This part holds a joint reducer's output bearing and bolts the unit to a robot arm. Datum: centre line, and z = 0 at the joint with the steel gear ring.

- Ring: 37.99 mm spigot to z = 11.5, then a 1 mm cord O-ring needing 0.8 mm of height.
- Turning flange: 31.6 mm, z = 11.2 to 14.9.
- Bearing 15 x 28 x 7 from z = 15.2, outer ring sliding, then a 0.3 mm shim.
- Lip seal 21 x 3 from z = 22.5.
- Arm: face at z = 23, 35 mm pilot recess 3 mm deep, M4 bolts on a 50 mm circle at the corners, heads behind.
- M2.5 screws from the ring at (±11.25, ±18.2) and (±18.2, ±11.25), reaching z = 4.5.
- Dowels 1.5 mm at ±(8.4, 18.75), reaching z = 2.5.
- A 2 mm key passes along (±15.5, ±15.5).

Loads: 20 N m, 990 N at the bearing, 400 N outward. Stay within 42 mm square, light, and hose-proof. 1,000 a year.

Low mass and a modest bearing load point to 6061-T6, milled from square bar and anodised. The recess and the bearing seat are masked: a 10 µm coat would close each by about 10 µm, and the bearing has only 5 µm in which to slide. Recess, bearing seat and seal bore are cut in one set-up, because the shaft's alignment depends on them.

The recess is 38 mm across and 12.3 mm deep, which leaves the O-ring its 0.8 mm. It also leaves 2 mm of wall at the middle of each side and 1.5 mm at the corner reliefs. The next bore, 32.6 mm, clears the turning flange by 0.5 mm all round. The bearing seat is 28.005 mm, so the outer ring can slide as the shim sets preload.

Behind a 5 mm flange the corners are relieved by 7.5 mm squares with a 3.5 mm inside radius. A 7 mm M4 head fits there, 0.2 mm proud of the sides, and the key runs down the same space. Ways 2.6 mm wide beside the bolt holes let the key through the flange. The screw holes are tapped 5.5 mm deep, 1 mm past the screw ends.

CAD program (CadQuery, mm):

```python
"""Output housing. Carries the output bearing and bolts to the machine; z = 0 is the face that lies on the ring."""

from math import radians, sqrt, tan
import cadquery as cq

FRAME = 42
CORNER_D = 56
ADAPTER_T = 7.5
RING_T = 11
HOUSING_T = 23
FLANGE_T = 5
RELIEF = 7.5
RELIEF_R = 3.5  # lets a key pass down to the motor's screws
RELIEF_EDGE_R = 0.5
PILOT_D, PILOT_H = 35, 2.5
MOUNT_PCD, MOUNT_D = 50, 4.2  # flange of a 42 mm gearhead, for M4 bolts
EDGE = 0.2
LEAD_IN = 0.3
DRILL_POINT = 140
SCREW_SPACING = 22.5
SCREW_INSET = 2.8
SCREW_D = 2.5
SCREW_PITCH = 0.45
SCREW_TAPPED, SCREW_DRILLED = 5.5, 7
DOWEL_D = 1.5
DOWEL_X, DOWEL_Y = 8.4, FRAME / 2 - 1.5 * DOWEL_D  # 1.5 diameters from the side, between spigot and screw
DOWEL_DRILLED = 3
SEAT_PLAY = 0.005  # H6 seats: their outer rings slide, so that a shim sets the preload
RECESS_D = 38
SPIGOT_H = 11.5
GLAND_H = 0.8
RECESS_H = SPIGOT_H + GLAND_H
CARRIER_ROOM_D = 32.6
MAIN_D = 28
MAIN_W = 7
MAIN_SEAT = MAIN_D + SEAT_PLAY
SEAL_D, SEAL_W = 21, 3  # springless radial shaft seal 15 x 21 x 3
PRELOAD_SHIM_T = 0.3
MOTOR_SQUARE = 31
DRIVER_WAY_D = 2.6
RING_Z = ADAPTER_T
HOUSING_Z = RING_Z + RING_T
PILOT_Z = HOUSING_Z + HOUSING_T + PILOT_H
SEAL_Z = PILOT_Z - SEAL_W
MAIN_Z = SEAL_Z - PRELOAD_SHIM_T - MAIN_W
MAIN_AT = MAIN_Z - HOUSING_Z
FLANGE_AT = HOUSING_T - FLANGE_T
SEAL_AT = SEAL_Z - HOUSING_Z
PILOT_TOP = PILOT_Z - HOUSING_Z
SCREW_POINTS = [
    point
    for along in (-SCREW_SPACING / 2, SCREW_SPACING / 2)
    for out in (SCREW_INSET - FRAME / 2, FRAME / 2 - SCREW_INSET)
    for point in ((along, out), (out, along))
]
DOWEL_POINTS = [(DOWEL_X, DOWEL_Y), (-DOWEL_X, -DOWEL_Y)]


def rims(body, *circles):
    """The circular edges that have one of the given (diameter, height) pairs."""
    return body.edges("%CIRCLE").filter(
        lambda edge: any(abs(2 * edge.radius() - d) < 1e-4 and abs(edge.Center().z - z) < 1e-4 for d, z in circles)
    )


def stepped(*steps, point=0):
    """A stepped shaft or bore from z = 0, with a point on its end; each step is (diameter, height of its end)."""
    points = [(0, 0)]
    for d, top in steps:
        points += [(d / 2, points[-1][1]), (d / 2, top)]
    points.append((0, points[-1][1] + point))
    return cq.Workplane("XZ").polyline(points).close().revolve(360, (0, 0), (0, 1))


def point_length(d):
    """Length of a drill's point."""
    return d / 2 / tan(radians(DRILL_POINT / 2))


def blind_holes(points, *steps):
    """The room of holes along +z that end in the drill's point; each step is (diameter, depth)."""
    room = stepped(*steps, point=point_length(steps[-1][0]))
    return cq.Workplane("XY").pushPoints(points).eachpoint(room.val())


# The square of the housing, its corners relieved for the mounting bolts
reliefs = (
    cq.Workplane("XY")
    .rarray(FRAME, FRAME, 2, 2)
    .rect(2 * RELIEF, 2 * RELIEF)
    .extrude(FLANGE_AT)
    .edges("|Z")
    .fillet(RELIEF_R)
)
waist = (
    cq.Workplane("XY")
    .rect(FRAME, FRAME)
    .extrude(FLANGE_AT)
    .cut(reliefs)
    .edges("|Z")
    .filter(lambda edge: max(abs(edge.Center().x), abs(edge.Center().y)) > FRAME / 2 - 1e-4)
    .fillet(RELIEF_EDGE_R)
    .faces("<Z")
    .edges()
    .chamfer(EDGE)
)

# The square of the flange, its corners cut on a circle
flange_plane = cq.Workplane("XY", origin=(0, 0, FLANGE_AT))
flange = (
    flange_plane.rect(FRAME, FRAME)
    .extrude(FLANGE_T)
    .intersect(flange_plane.circle(CORNER_D / 2).extrude(FLANGE_T))
    .faces(">Z")
    .edges()
    .chamfer(EDGE)
)
pilot = cq.Workplane("XY", origin=(0, 0, HOUSING_T)).circle(PILOT_D / 2).extrude(PILOT_H)
housing = waist.union(flange).union(pilot)

# Spigot recess, carrier room, bearing seat and seal bore
housing = housing.cut(
    stepped((RECESS_D, RECESS_H), (CARRIER_ROOM_D, MAIN_AT), (MAIN_SEAT, SEAL_AT), (SEAL_D, PILOT_TOP))
)
housing = rims(
    housing, (PILOT_D, PILOT_TOP), (RECESS_D, 0), (MAIN_SEAT, MAIN_AT), (SEAL_D, PILOT_TOP)
).chamfer(LEAD_IN)

# Mounting holes, each with a way for the key to a motor screw
inner, outer = MOTOR_SQUARE / sqrt(2), MOUNT_PCD / 2
mount_holes = flange_plane.polarArray(MOUNT_PCD / 2, 45, 360, 4).circle(MOUNT_D / 2).extrude(FLANGE_T)
driver_ways = (
    flange_plane.polarArray((inner + outer) / 2, 45, 360, 4)
    .slot2D(outer - inner + DRIVER_WAY_D, DRIVER_WAY_D)
    .extrude(FLANGE_T)
)
housing = housing.cut(mount_holes).cut(driver_ways)

housing = housing.cut(
    blind_holes(SCREW_POINTS, (SCREW_D, SCREW_TAPPED), (SCREW_D - SCREW_PITCH, SCREW_DRILLED))
)
housing = housing.cut(blind_holes(DOWEL_POINTS, (DOWEL_D, DOWEL_DRILLED)))
housing = rims(housing, (DOWEL_D, 0)).chamfer(LEAD_IN)

result = housing
```
